- Purpose: hold the upper edge of a cart's end skirt at mid-width. The skirt is a 3 mm sheet, and two windows cut into its top leave a free tongue 640 mm wide between them.
- Datum: the underside of the frame's end tube, at the cart's centre line.
- One M6 x 10 screw comes through the skirt, 25 mm below the datum.
- The skirt's inner face is 3 mm inside the tube's outer face. The tube's corners are rounded to a radius of 9 mm.
- The screw is undone for service, with no access from behind.
- Loads are knocks on the sheet. The hall is dusty, with splashes.
- 40 a year.

A short piece of S235 flat bar welded under the tube does this, with the thread in the tab itself because nobody can reach a nut.

The tab is 30 mm wide and 40 mm tall. The screw sits 5 mm below its middle, which leaves 12 mm of steel under the hole. At 12 mm thick it takes all 7 mm of screw that passes the skirt, and its top edge reaches the flat of the tube. Only the inner 6 mm meets that flat; the outer 6 mm lies under the tube's rounded corner, with a gap that grows to 2.3 mm at the skirt. The gap is filled with weld and dressed flush with the tab's face, so that the skirt lies flat; the inner side gets a fillet.

It is sawn to length. The M6 hole is tapped after welding, in the jig that locates the skirt's other threads, and the tab is painted with the frame.

CAD program (FreeCAD, mm):

```python
"""Skirt tab. The origin is the middle of the tab, +Y is up and +Z faces the skirt; the tube's underside is at y = 20."""

import FreeCAD as App
import Part
from FreeCAD import Vector

RAIL_TOP = 20  # height of the rail head; heights count from the lowest point of the wheels' flanges
FRAME_Z = 375
SKIRT_Z = RAIL_TOP + 50
STRAP_W = 30
SEAM_T = 12
TAB = 40
POST_H = FRAME_Z - SKIRT_Z
SCREW_HIGH = 280


def pierce(plate, t, holes):
    """Takes holes (x, y, diameter) out of a plate of thickness t."""
    for x, y, d in holes:
        plate = plate.cut(Part.makeCylinder(d / 2, t + 2, Vector(x, y, -t / 2 - 1)))
    return plate


w = STRAP_W
h = TAB
t = SEAM_T
holes = [(0, SCREW_HIGH - POST_H + TAB / 2, 6)]

p = Part.makeBox(w, h, t, Vector(-w / 2, -h / 2, -t / 2))

result = pierce(p, t, holes)
Part.show(result)
```
